At the bottom of a spray tank one threaded neck has to feed two pumps, each drawing 11 litres a minute through its own hose of 10 mm bore and 13 mm outside. The piece lies between a rubber ring, 31 to 40.6 mm across, on the neck's rim and a union nut with a 41 mm recess and a 34 mm opening, and the nut must turn while both hoses stay on, so that the filter behind can be cleaned. It is wetted by pesticide all its life, the hoses are held by ear clips, and we need 10,000 a year.

A flat disc with two hose tails meets this: the nut presses the disc on the rubber and turns round it. The disc is 40.6 mm across and 3 mm thick, so it drops into the recess and leaves the nut about 3 mm of edge to press on.

The tails stand 17 mm apart. The hoses then clear each other by 4 mm and still pass through the nut's opening. Each tail is 20 mm long, with a plain land of 10.2 mm for the clip and two barbs of 11.6 mm beyond it.

The bore tapers from 7.9 to 7.4 mm to release its core pin. At 11 litres a minute the liquid runs at 4.2 m/s there, but only for 23 mm. Polypropylene resists the chemicals, and injection moulding makes the piece in one shot. Two slides close round the tails, since the barbs would lock in a straight pull.

CAD program (CadQuery, mm):

```python
"""Sump outlet."""

import cadquery as cq

DRAFT = 1
NECK_PITCH = 3
OUTLET_D = 44
OUTLET_PLATE = 3
BARB_D = 10
BARB_BORE = 7.5
BARB_L = 20
BARB_X = 8.5

tails, r = ((BARB_X, 0), (-BARB_X, 0)), BARB_D / 2

result = cq.Workplane("XY").circle((OUTLET_D - NECK_PITCH - 0.4) / 2).extrude(OUTLET_PLATE, taper=DRAFT)

for x, y in tails:  # two barbs, and a land for the clip behind them
    barb = (
        cq.Workplane("XZ", origin=(x, y, OUTLET_PLATE))
        .polyline([(0, 0), (r + 0.1, 0), (r + 0.1, 9), (r + 0.8, 9.5), (r + 0.1, 14), (r + 0.8, 14.5), (r - 0.2, BARB_L), (0, BARB_L)])
        .close()
        .revolve(360, (0, 0), (0, 1))
    )
    result = result.union(barb)

bores = (
    cq.Workplane("XY")
    .pushPoints(tails)
    .circle((BARB_BORE + 0.4) / 2)
    .extrude(OUTLET_PLATE + BARB_L, taper=0.6)
)
result = result.cut(bores)
```
